A wafer bonder's vacuum chamber ends in a rim, on which a flat lid closes. Heights run down from the lid's underside, radii from the chamber's axis.

- Seal: FKM O-ring, 257 mm inside, 5.3 mm cord, to be squeezed by 20 to 28%.
- Keeper: a ring 4 mm high, 271 mm inside and 286 mm outside, stops the O-ring from lifting with the lid. Its top touches the lid. Six M2.5 screws, 10 mm long, pass it from above at radius 139.25 mm, every 60° from 30°.
- Chamber wall: 304L tube, 250/260 mm, which ends 11 mm down. The joint must be vacuum-tight.
- Clamp bolts, 10 mm thick, stand upright outside the rim at radius 150 mm.
- Vacuum pulls the lid down with 5.4 kN.
- The chamber must reach 1 × 10⁻⁴ mbar, so no gas may stay trapped beside the seal.
- Yearly need: 25.

The lid should rest on metal, so that the seal's squeeze doesn't depend on how hard the clamps are tightened. A raised land, out to 257 mm, takes the lid and forms the groove's inner side. It stands 4 mm high, which squeezes the cord by (5.3 − 4) / 5.3 = 25%. Even if it carries the lid alone, it sees 5,400 N / 2,400 mm² = 2.3 MPa.

Gas could stay shut in between land and O-ring. Two slots, 2 mm wide and 3 mm deep, cross the land and let it out into the chamber.

The keeper lies on the lower step, where 8 mm of metal takes its screws. Their threads go right through, which is harmless outside the seal. The 286 mm rim stays 2 mm clear of the clamp bolts. Underneath, a 1 mm deep register of 260.2 mm centres the wall for welding.

All of this is round except slots and threads, so I turn it, from a rolled 304L ring that has no core to cut away.

The model, in FreeCAD:

```python
"""Chamber flange. The lid's seal lies between the flange's raised land and the keeper; z = 0 is the land."""

from math import cos, radians, sin

import FreeCAD as App
import Part
from FreeCAD import Vector


def polar(radius, *angles):
    return [(radius * cos(radians(a)), radius * sin(radians(a))) for a in angles]


def bolt_circle(radius, count, start=0):
    return polar(radius, *(start + 360 * k / count for k in range(count)))


WELD_STEP, WELD_PLAY = 1, 0.2  # register that centres a wall for welding
CHAMBER_BORE = 250
CHAMBER_D = 260
FLANGE_D = 286
FLANGE_T = 12
SEAL_BORE = 257
SEAL_DEPTH = 4
KEEPER_BORE = 271
KEEPER_SCREWS = bolt_circle((KEEPER_BORE + FLANGE_D) / 4, 6, 30)
SEAL_VENT_W, SEAL_VENT_H = 2, 3


def turned(points):
    """A section of (diameter, z) points, revolved about z."""
    outline = [Vector(d / 2, 0, z) for d, z in points]
    section = Part.Face(Part.makePolygon(outline + outline[:1]))
    return section.revolve(Vector(0, 0, 0), Vector(0, 0, 1), 360)


flange = turned([(CHAMBER_BORE, -FLANGE_T), (FLANGE_D, -FLANGE_T), (FLANGE_D, -SEAL_DEPTH), (SEAL_BORE, -SEAL_DEPTH), (SEAL_BORE, 0), (CHAMBER_BORE + 1, 0), (CHAMBER_BORE, -0.5)])
flange = flange.cut(Part.makeCylinder((CHAMBER_D + WELD_PLAY) / 2, WELD_STEP, Vector(0, 0, -FLANGE_T)))
for x, y in KEEPER_SCREWS:
    flange = flange.cut(Part.makeCylinder(2.5 / 2, FLANGE_T, Vector(x, y, -FLANGE_T)))

# vents the seal's groove into the chamber
vent = Part.makeBox(FLANGE_D, SEAL_VENT_W, SEAL_VENT_H, Vector(-FLANGE_D / 2, -SEAL_VENT_W / 2, -SEAL_VENT_H))
flange = flange.cut(vent)

result = flange
Part.show(result)
```
